Two contactors stand side by side, and a small pin slides between them so that only one can close. Design the guide for that pin. It also has to line up the two plastic cases and stop the pin from falling out.

Measure along the pin's axis from the plane where the cases meet. Each case has a 6.9 mm hole through its wall, opened to 8.7 mm for the first 1 mm. Moving parts pass 2.7 mm from the plane on both sides, so stay inside that.

The pin is brass, 4.9 in diameter and 8.4 long, and slides 1.6 mm each way. Both its ends are coned at 45° over 1.95 mm. It has a slot right through it, 1.2 wide and 4.4 long, for a keeper: a slotted spring pin, 1 × 8 mm. A blocked contactor presses across the pin with up to 15 N.

No lubrication, dry indoor air, up to 55 °C. One per product, 3,000 a year.

Everything here is round except the keeper's hole, so it is turned from C360 brass and cross-drilled. That brass cuts cleanly and does not rust, which matters for a pin that may sit still for months.

The bore is 5.0 mm, 0.1 mm over the pin. The body is 6.8 mm across and 4.4 long. It dowels both cases with 0.1 mm of play and ends 0.5 mm short of the moving parts.

A central flange, 8.4 mm across and 2 mm wide, sits half in each case's recess, so the sleeve cannot drift either way once the cases are joined.

The 1 mm cross hole runs through the flange. There the keeper has 1.7 mm of wall on each side, against 0.9 mm in the body. The 8 mm keeper ends 0.2 mm below the flange's rim, and the recess then shuts it in.

The guide is shorter than the pin's diameter, so the pin can tilt by about 0.1 / 4.4 = 1.3° when centred. At the end of its travel, where it blocks a contactor, one cone has moved into the bore. Only 2.2 + 4.2 - 1.95 - 1.6 = 2.85 mm of full diameter is then guided, and the tilt grows to about 0.1 / 2.85 = 2.0°.

CAD program (CadQuery, mm):

```python
"""Interlock sleeve. Guides the pin in one bore and dowels the two pole housings together"""

import cadquery as cq

SLEEVE_BORE, SLEEVE_D, SLEEVE_L, SLEEVE_FLANGE, SLEEVE_FLANGE_T = 5, 6.8, 4.4, 8.4, 2
KEEPER_D = 1

keeper_hole = cq.Workplane("XZ").circle(KEEPER_D / 2).extrude(SLEEVE_FLANGE, both=True)

result = (
    cq.Workplane("XY")
    .circle(SLEEVE_D / 2)
    .extrude(SLEEVE_L / 2, both=True)
    .union(cq.Workplane("XY").circle(SLEEVE_FLANGE / 2).extrude(SLEEVE_FLANGE_T / 2, both=True))
    .cut(cq.Workplane("XY").circle(SLEEVE_BORE / 2).extrude(SLEEVE_L, both=True))
    .cut(keeper_hole)
)
```
